A robot's upper body turns on a waist drive, and this part carries that drive from the pelvis spine. Origin on the waist axis, level with the spine's top: x sideways, y to the rear, z up.

- Spine: 48 mm wide, y = 46 to 107, M5 threads at x = ±15, y = 66 and 93.
- Drive: hangs below, 80 mm round, front face at z = 2, eight M4 threads on a 72 mm circle.
- The waist yoke turns above z = 11. Only its 59 mm hub reaches lower, through the part to z = 3, where the drive turns it.
- At this height the hip drives fill the space behind y = 59 from x = ±73 outward.
- Skins screw down by M3: x = ±80 and ±96 at y = −10 and 22; x = ±156 at y = −15 and 25; x = ±149 and ±159 at y = 6.
- Load: 410 N down and 110 N m about any axis.
- 50 a year.

The drive overhangs the spine, so this is a cantilever with little height: the yoke turns at z = 11. I use 10 mm of it.

The hip drives give the shape. Behind, a 48 mm tail, as wide as the spine, runs between them. In front of them, wings run out to x = ±164 and carry the skins' threads.

The tail is weakest at its front screws, where the sunk heads leave about 30 mm of full thickness. Leaning back at peak torque puts 110 − 410 × 0.066 = 83 N m there. With a section modulus of about 520 mm³ that is 160 MPa. 7075-T6 takes it three times over.

The deck is milled from both sides. An 80 mm recess, 2 mm deep, centres the drive from below, and a 61 mm hole clears the yoke's hub. The screws to drive and spine have sunk heads, since the yoke sweeps close above.

CAD program (build123d, mm):

```python
"""Pelvis deck. Heights count from the floor: the spine's top, z = 0 in the brief, is at z = 958 here."""

import math
from collections import namedtuple
from dataclasses import dataclass, replace
from functools import cache
from build123d import *

PITCH = {2: 0.4, 2.5: 0.45, 3: 0.5, 4: 0.7, 5: 0.8, 6: 1, 8: 1.25}  # ISO metric coarse
CLEARANCE = {2: 2.4, 2.5: 2.9, 2.9: 3.4, 3: 3.4, 4: 4.5, 5: 5.5, 6: 6.6, 8: 9}  # ISO 273 medium
COUNTERBORE = {2: 4.4, 2.5: 5.2, 2.9: 7, 3: 6.2, 4: 7.6, 5: 9.2, 6: 11, 8: 14}
LENGTHS = (4, 5, 6, 8, 10, 12, 14, 16, 20, 25, 30, 35, 40, 45, 50, 55, 60, 65, 70)
NOT_STOCKED = {(2.5, 45), (4, 40)}  # thread and length: too like the next longer screw, which serves for both
FORMING, FORMING_PILOT, FORMING_LENGTHS = 2.9, 2.3, (9.5, 13, 16, 19)  # thread-forming screws for plastics
BEARINGS = {"6803": (17, 26, 5), "6804": (20, 32, 7), "6203": (17, 40, 12), "RA8008": (80, 96, 8)}  # bore, outside, width
LEAD_IN = 0.4
BOARD = 1.6
WAIST_YAW_Z = 960


@dataclass(frozen=True)
class Core:
    """What the modules of one family share: cable bore, rotor bearing, code rings and driver board."""
    name: str
    bore: float
    pilot: float  # of the output shaft in the reducer
    bearing: str
    square: float  # across the rotor's flats, which drive the reducer at one end and the brake's disc at the other
    code_track: float  # the radius at which the board's optical head reads the rotor's disc
    board: float
    dome: float
    headroom: float  # over the board
    plug_at: float
    plug: tuple  # length, width and height of a bus header with its plug
    window: tuple  # width, height, corner radius
    dowel: float
    dowel_length: float
    tie_angles: tuple
    phase_holes: tuple  # x, pitch, diameter
    lead: float  # the bundle of motor and brake wires
    lead_hole: float


@dataclass(frozen=True)
class Brake:
    """A power-off brake behind the housing's wall. It holds the joint's rated torque, and slips before the gear's peak."""
    name: str
    d: float
    length: float
    wall: float  # that it is screwed to; the rotor's bearing stands out of it as the brake's pilot
    screws: tuple  # thread, circle, grip


@dataclass(frozen=True)
class Module:
    """A joint module along z. Its mounting face is z = 0, its output points to +z and its stations run backward."""
    d: int
    core: Core
    mount: tuple  # thread, circle, angles
    output: tuple  # thread, circle, angles
    flange: float
    tie: float
    reducer_length: float
    stator: tuple  # outside, bore, length of the stack
    magnet_bore: float
    coil_head: float
    cover_t: float
    gearing: str
    ratio: int
    rating: tuple  # rated N m, peak N m, degrees a second
    brake: Brake | None
    grams: tuple  # reducer, stator, magnet ring
    clock: tuple = (90, 270)  # where a link has holes for the cover's dowel, which stands at the first; none if it is only held by its front
    nose: float = 0  # a wide motor's rotor is a bell, and the reducer's first stage reaches so far into it
    collar: float = 0  # brake and board then stand so much further back, in a collar under the cover's dome

    hub_rear = property(lambda m: -round(0.55 * m.reducer_length + 0.5))
    input_rear = property(lambda m: -m.reducer_length - m.nose)
    input_d = property(lambda m: m.journal + 12 if m.nose else m.flange - 8)
    stator_front = property(lambda m: -m.reducer_length - m.coil_head - RUNNING_GAP)
    stator_rear = property(lambda m: m.stator_front - m.stator[2])
    wall_front = property(lambda m: m.stator_rear - m.coil_head - RUNNING_GAP)
    bearing_rear = property(lambda m: m.wall_front - BEARING_LIP - BEARINGS[m.core.bearing][2])
    wall_rear = property(lambda m: m.wall_front - m.brake.wall if m.brake else m.bearing_rear)
    ledge = property(lambda m: m.wall_rear - (m.brake.length if m.brake else 1) - ENCODER_ROOM)
    board_rear = property(lambda m: m.ledge - BOARD)
    housing_rear = property(lambda m: round(m.ledge - 3.7 + m.collar, 1))
    cover_rear = property(lambda m: m.housing_rear - m.cover_t)
    rear = property(lambda m: round(m.board_rear - m.core.headroom - DOME_T, 1))
    journal = property(lambda m: BEARINGS[m.core.bearing][0])
    code_seat = property(lambda m: m.core.square - 0.5)
    pin_length = property(lambda m: 4 * math.ceil((m.wall_front - m.board_rear) / 4))
    well = property(lambda m: m.core.board + 0.2)
    hub = property(lambda m: m.flange + 3)


FOUR = (45, 135, 225, 315)
EIGHT = tuple(22.5 + 45 * k for k in range(8))
LARGE = Core("large", 11, 17, "6804", 17, 14.5, 65, 65, 8.4, 23.5, (21, 8, 15.6), (25, 10.5, 3.4), 4, 12, FOUR, (24.5, 12.25, 2.4), 4, 5)  # Molex Nano-Fit 2 x 8
MEDIUM_BRAKE = Brake("medium", 56, 10, 4.5, (3, 48, 5.8))
LARGE_BRAKE = Brake("large", 62, 10, 4.5, (3, 54, 5.8))
M80 = Module(80, LARGE, (4, 72, EIGHT), (5, 44, (0, 30, 150, 180, 210, 330)), 56, 3, 26, (64, 40, 20), 30, 2, 4.5, "strain wave", 100, (47, 110, 120), MEDIUM_BRAKE, (620, 240, 70))
M130 = Module(130, replace(LARGE, dome=72, lead=6, lead_hole=7), (4, 121, EIGHT), (6, 62, (0, 60, 120, 180, 240, 300)), 80, 3, 17, (112, 84, 10), 74, 2.5, 4, "planetary", 48, (74, 222, 400), LARGE_BRAKE,
              (1100, 290, 80), nose=13, collar=10.5)
SEAT_DEPTH = 2
RUNNING_GAP = 0.5
BEARING_LIP = 1
DOME_T = 1.2
ENCODER_ROOM = 3.3
X, Y, Z = Vector(1, 0, 0), Vector(0, 1, 0), Vector(0, 0, 1)
Fixing = namedtuple("Fixing", "spots m grip sink bite", defaults=(0, 1.5))  # where the heads bear; thread; what they clamp; counterbore depth; least engagement in d


def aim(origin, way, across=None):
    """A place whose z points that way."""
    way = way.normalized()
    across = across or (Y if abs(way.X) > 0.9 else X)
    return Location(Plane(origin, x_dir=across - way * across.dot(way), z_dir=way))


def spots(way, level, points):
    """Places on a face that looks along an axis; points are its other two coordinates, in x, y, z order."""
    return [aim((level, u, v) if way.X else (u, level, v) if way.Y else (u, v, level), way) for u, v in points]


def ring(at, circle, angles):
    return [at * Rot(0, 0, a) * Pos(circle / 2, 0, 0) for a in angles]


def pairs(*points):
    return [(s * u, v) for u, v in points for s in (1, -1)]


def both(*half):
    """A symmetric outline from its right half."""
    return [*half, *((-p[0], *p[1:]) for p in half[::-1] if p[0])]


def front_fixing(m, at, t):
    sink = m.mount[0] + 0.2
    return Fixing(ring(at * Pos(0, 0, t - sink), *m.mount[1:]), m.mount[0], t - sink, sink)


HIP_ROLL_Y = 59
SPINE_HALF = 24
DECK_T = 8
SPINE_REAR = HIP_ROLL_Y - M130.cover_rear
SPINE_TOP = WAIST_YAW_Z - SEAT_DEPTH
DECK_TOP = WAIST_YAW_Z + DECK_T
WAIST_YAW_AT = aim((0, 0, WAIST_YAW_Z), Z, Y)
DECK_OUTLINE = both((28, -48, 20), (52, -22, 12), (164, -22, 8), (164, 32, 8), (48, 32, 12), (SPINE_HALF, 56, 12), (SPINE_HALF, SPINE_REAR))
DECK_WINDOWS = pairs((60, 6))
DECK_SCREWS = Fixing(spots(Z, DECK_TOP - 5.2, pairs((15, 66), (15, 93))), 5, 4.8, 5.2)
TAB_T = 4
PELVIS_FRONT_SCREWS = Fixing(spots(Z, DECK_TOP + TAB_T, pairs((80, -10), (96, -10))), 3, TAB_T)
PELVIS_REAR_SCREWS = Fixing(spots(Z, DECK_TOP + TAB_T, pairs((80, 22), (96, 22))), 3, TAB_T)
FLARE_SHELF = (144, 5)
FLARE_SCREWS = Fixing(spots(Z, DECK_TOP + FLARE_SHELF[1], [(156, -15), (149, 6), (159, 6), (156, 25)]), 3, FLARE_SHELF[1])
CUT = Mode.SUBTRACT


def belt(*circles):
    """The sketch inside a taut band that runs anticlockwise round circles (u, v, r); r = 0 is a corner, r < 0 a hollow."""
    after = [*circles[1:], circles[0]]
    leave = [math.atan2(b[1] - a[1], b[0] - a[0]) - math.acos((a[2] - b[2]) / math.dist(a[:2], b[:2])) for a, b in zip(circles, after)]
    on = lambda c, angle: (c[0] + c[2] * math.cos(angle), c[1] + c[2] * math.sin(angle))
    edges = []
    for k, (a, b) in enumerate(zip(circles, after)):
        sweep = (leave[k] - leave[k - 1]) % math.tau - math.tau * (a[2] < 0)
        if a[2]:
            edges.append(Edge.make_three_point_arc(on(a, leave[k - 1]), on(a, leave[k - 1] + sweep / 2), on(a, leave[k])))
        edges.append(Edge.make_line(on(a, leave[k]), on(b, leave[k])))
    return Face(Wire(edges))


def outline(points):
    """A polygon (u, v) whose corners (u, v, r) are rounded."""
    if sum(a[0] * b[1] - a[1] * b[0] for a, b in zip(points, [*points[1:], points[0]])) < 0:
        points = points[::-1]
    circles = []
    for before, p, after in zip([points[-1], *points], points, [*points[1:], points[0]]):
        corner, r = Vector(p[:2]), p[2] if len(p) > 2 else 0
        a, b = (Vector(before[:2]) - corner).normalized(), (Vector(after[:2]) - corner).normalized()
        centre = corner + (a + b) * (r / a.cross(b).length) if r else corner
        circles.append((centre.X, centre.Y, math.copysign(r, b.cross(a).Z) if r else 0))
    return belt(*circles)


def disc(d, u=0, v=0):
    return Face(Wire.make_circle(d / 2, Plane((u, v, 0))))


def prism(axis, start, end, sketch):
    """A sketch drawn out along X, Y or Z; u and v are the other two coordinates, in x, y, z order."""
    plane = Plane.YZ if axis.X else Plane.XZ if axis.Y else Plane.XY
    return Solid.extrude(sketch.moved(Pos(axis * start) * plane.location), axis * (end - start))


def slab(axis, start, end, *sketches, mode=Mode.ADD, at=Location()):
    add([prism(axis, start, end, s).moved(at) for s in sketches], mode=mode)


def turned(points, places=(Location(),), mode=Mode.ADD):
    """Revolves a section (diameter, z) about z; a corner (diameter, z, c) is chamfered."""
    plain, section = [Vector(p[0] / 2, 0, p[1]) for p in points], []
    for k, (p, v) in enumerate(zip(points, plain)):
        section += [v + (n - v).normalized() * p[2] for n in (plain[k - 1], plain[(k + 1) % len(plain)])] if len(p) > 2 else [v]
    solid = Solid.revolve(Face(Wire.make_polygon(section)), 360, Axis.Z)
    add([solid.moved(at) for at in places], mode=mode)


def pegs(places, d, top, bottom):
    return [Solid.make_cylinder(d / 2, top - bottom, Plane(at * Pos(0, 0, bottom))) for at in places]


def drill(places, d, top, bottom):
    if places:
        add(pegs(places, d, top, bottom), mode=CUT)


def bore(places, d, depth):
    """A fitting bore with its lead-in, down from each place."""
    turned([(0, 0), (d + 2 * LEAD_IN, 0), (d, -LEAD_IN), (d, -depth), (0, -depth)], places, CUT)


def screw_length(f):
    return min(n for n in FORMING_LENGTHS if n >= f.grip + 6) if f.m == FORMING else min(n for n in LENGTHS if n >= f.grip + f.bite * f.m - 0.01 and (f.m, n) not in NOT_STOCKED)


def clear(*fixings):
    """Clearance holes and counterbores, in the piece that the screws clamp."""
    for f in fixings:
        drill(f.spots, CLEARANCE[f.m], 0, -f.grip - 0.5)
        if f.sink:
            drill(f.spots, COUNTERBORE[f.m], f.sink, 0)


def tap(*fixings, through=0):
    """Threads in the piece that the screws enter: through so much metal, or blind with the drill's run-out; pilots in plastics."""
    for f in fixings:
        if through:
            drill(f.spots, f.m, -f.grip, -f.grip - through)
        elif f.m == FORMING:
            drill(f.spots, FORMING_PILOT, 1 - f.grip, -screw_length(f) - 1.5)
        else:
            end, core = -math.ceil(screw_length(f) + 2 * PITCH[f.m]), f.m - PITCH[f.m]
            floor = end - 3 * PITCH[f.m]
            turned([(0, 0.3 - f.grip), (f.m, 0.3 - f.grip), (f.m, end), (core, end), (core, floor), (0, floor)], f.spots, CUT)


def front_seat(m, at, t, depth=SEAT_DEPTH, lead_in=True):
    """Where a module sits by its front: pilot recess, screws, and room for the next link's hub."""
    if lead_in:
        bore([at * Pos(0, 0, -depth) * Rot(180, 0, 0)], m.d, depth)
    else:
        drill([at], m.d, 0, -depth)
    drill([at], m.hub + 2, t, 0)
    clear(front_fixing(m, at, t))


def on_both_sides(f):
    """A fixing together with its mirror image."""
    return f._replace(spots=f.spots + [flipped(s) for s in f.spots])


def flipped(at):
    """The place of a piece's mirror image, on the other side of x = 0."""
    p = Plane(at)
    return aim((-p.origin.X, p.origin.Y, p.origin.Z), Vector(-p.z_dir.X, p.z_dir.Y, p.z_dir.Z), Vector(p.x_dir.X, -p.x_dir.Y, -p.x_dir.Z))


@cache
def make_pelvis_deck():
    with BuildPart() as part:
        slab(Z, SPINE_TOP, DECK_TOP, outline(DECK_OUTLINE))
        front_seat(M80, WAIST_YAW_AT, DECK_T)
        slab(Z, SPINE_TOP, DECK_TOP, *(disc(20, *p) for p in DECK_WINDOWS), mode=CUT)
        clear(DECK_SCREWS)
        tap(PELVIS_FRONT_SCREWS, PELVIS_REAR_SCREWS, on_both_sides(FLARE_SCREWS), through=12)
    return part.part


result = make_pelvis_deck()
```
